On a factory vehicle, a flat steel arm reaches forward from a pivot to a castor, and alone it would bend too far. Design the stiffener that stands on the arm. Heights and lengths run from the pivot's axis. The arm is 12 mm thick with its top 7 mm above the axis; it is welded to a pivot tube of 38 mm outside diameter. The castor's swivel axis is 155 mm ahead; its wheel trails 30 mm from that axis in any direction and pushes up with 5.1 kN. A spring adds 1.5 kN upward at 70 mm. Sideways from the swivel axis, a chassis rib begins 9 mm inboard, and castor screw heads begin 25 mm to either side. Covers leave 70 mm above the pivot. The assembly swings 2°, and 1,200 stiffeners are needed yearly.

The bending is greatest just in front of the pivot tube, when the castor's wheel has swung forward: 5.1 × 166 + 1.5 × 51 = 923 N m. An upright plate resists it with the least metal, so the web is tallest there, 40 mm above the arm. At 12 mm thick it has a section modulus of 12 × 40² / 6 = 3,200 mm³, giving 288 MPa even if the arm helps nothing. S355 stands that and welds well.

Toward the castor the moment falls, and the top edge slopes down to 10 mm at the nose, 35 mm beyond the swivel axis. At the other end the plate is cut to the tube's 19 mm radius and passes over it. The weld then follows the curve, and the load goes straight into the tube.

The profile is laser cut in one pass, curve included, and needs no machining. The 12 mm plate fits between the rows of castor screws.

CAD program (FreeCAD, mm):

```python
"""Castor web. It stands on the arm over the castor, and takes its load straight to the pivot tube.

Drawn from the vehicle's middle at ground level: x runs to the rear and y up, with the pivot's axis at (-280, 110)."""

import math

import FreeCAD as App
import Part
from FreeCAD import Vector

ROCKER_T = 12
PIVOT_Y = -280
PIVOT_Z = 110
PIVOT_TUBE_D = 38
FRONT_CASTOR_Y = -435
CASTOR_H = 105
ARM_TOP = CASTOR_H + ROCKER_T
CASTOR_WEB_TOP = 157


def outline(*corners):
    """A polygon; a corner given as (x, y, r) is rounded."""
    points = [Vector(c[0], c[1], 0) for c in corners]
    bends = []  # start, middle and end of each corner
    for i, corner in enumerate(corners):
        p = points[i]
        if len(corner) == 3:
            r = corner[2]
            back = (points[i - 1] - p).normalize()
            ahead = (points[(i + 1) % len(points)] - p).normalize()
            half = back.getAngle(ahead) / 2
            setback = r / math.tan(half)
            middle = p + (back + ahead).normalize() * (r / math.sin(half) - r)
            bends.append((p + back * setback, middle, p + ahead * setback))
        else:
            bends.append((p, p, p))
    edges = []
    for i, (start, middle, end) in enumerate(bends):
        if len(corners[i]) == 3:
            edges.append(Part.Arc(start, middle, end).toShape())
        edges.append(Part.LineSegment(end, bends[(i + 1) % len(bends)][0]).toShape())
    return Part.Face(Part.Wire(edges))


nose, tail = FRONT_CASTOR_Y - 35, PIVOT_Y + PIVOT_TUBE_D / 2 + 6
web = outline(
    (nose, ARM_TOP),
    (tail, ARM_TOP),
    (tail, ARM_TOP + 12, 10),
    (PIVOT_Y - 10, CASTOR_WEB_TOP, 30),
    (PIVOT_Y - 60, CASTOR_WEB_TOP, 60),
    (nose, ARM_TOP + 10, 4),
).extrude(Vector(0, 0, ROCKER_T))
web = web.cut(Part.makeCylinder(PIVOT_TUBE_D / 2, ROCKER_T, Vector(PIVOT_Y, PIVOT_Z, 0)))

result = web
Part.show(result)
```
